This is the right-hand pivot of a tilting sewer camera, and the way in for its leads. Datum: z = 0 is the floor of the seat in the camera housing, z pointing outward.

The seat is 15 across and 4 deep, with 5.8 of aluminium behind it. An O-ring, 13 x 1, must seal in its corner. An X-ring wipes the pivot from z 5.5 to 8.5. A 6802 bearing, 15 x 24 x 5, has its outer face at z 13.5; the pivot goes in from outside, through bearing and X-ring. The camera's leads pass with their plugs on and need a round-ended way of 9.4 x 5.4.

The camera tilts 90 degrees each way at 5 rpm. Half its 0.55 kg rests here, and twice that when the crawler is set down hard. Sewage reaches the pivot between seat and X-ring. 120 a year.

The load is only about 5 N, so the leads and the seals set the shape. 316 stainless resists the sewage and gives the X-ring a lasting track. The pivot is turned, then slotted and drilled.

The journal is 14.98 across. It reaches the seat's floor, and a 17.5 flange, 1.5 thick, begins at z 13.5 against the bearing's inner ring.

The inner end narrows by 1.1 in radius over 1.9 of length. This cone leads the journal through the X-ring without cutting it, and then squeezes the O-ring into the seat's corner.

The 9.4 x 5.4 slot runs right through. Two 2.2 holes for M2 screws lie 4.6 from the axis, beside the slot's flat sides. That leaves 0.8 to the slot and 1.8 to the journal's surface, or 0.7 at the cone's tip; at the slot's round ends there would be no room for them.

CAD program (build123d, mm):

```python
"""Trunnion. The right journal; the camera's plugs pass its slot. z = 0 is its end in the camera housing."""

from build123d import *

CLEARANCE = {2: 2.2, 2.5: 2.9, 3: 3.4, 4: 4.5, 5: 5.5, 6: 6.6}
TILT_BEARING = (15, 24, 5)
CHEEK_FLOOR = 34.5
TRUNNION_IN, TRUNNION_FLANGE, TRUNNION_SLOT, TRUNNION_SCREW_R, TRUNNION_CONE = 21, (17.5, 1.5), (9.4, 5.4), 4.6, (1.1, 1.9)
SIDES = (1, -1)
DOWN = (Align.CENTER, Align.CENTER, Align.MAX)


def outline(corners, plane=Plane.XY):
    """A polygon; a corner's third number is its radius."""
    with BuildSketch(plane) as sketch:
        Polygon(*(c[:2] for c in corners), align=None)
        for x, y, radius in (c for c in corners if len(c) == 3):
            fillet(sketch.vertices().sort_by_distance((x, y, 0))[0], radius)
    return sketch.sketch


def section(corners):
    """The half section (radius, z) of a round piece."""
    return outline(corners, Plane.XZ)


def hole(d, depth):
    Cylinder(d / 2, depth, align=DOWN, mode=Mode.SUBTRACT)


def at_height(z, points):
    return [Pos(x, y, z) for x, y in points]


TRUNNION_SCREWS = [(0, s * TRUNNION_SCREW_R) for s in SIDES]


def journal():
    """Section corners of a tilt journal. Its cone leads it through the X-ring, and squeezes an O-ring into the corner of the camera's seat."""
    r, (fall, run), neck = TILT_BEARING[0] / 2 - 0.01, TRUNNION_CONE, CHEEK_FLOOR - TRUNNION_IN
    return [(0, 0), (r - fall, 0), (r, run), (r, neck), (TRUNNION_FLANGE[0] / 2, neck)]


flange, top = TRUNNION_FLANGE[0] / 2, CHEEK_FLOOR - TRUNNION_IN + TRUNNION_FLANGE[1]
with BuildPart() as part:
    revolve(section([*journal(), (flange, top - 0.3), (flange - 0.3, top), (0, top)]), Axis.Z)
    with BuildSketch():
        SlotOverall(*TRUNNION_SLOT)
    extrude(amount=top, mode=Mode.SUBTRACT)
    with Locations(at_height(top, TRUNNION_SCREWS)):
        hole(CLEARANCE[2], top)

result = part.part
```
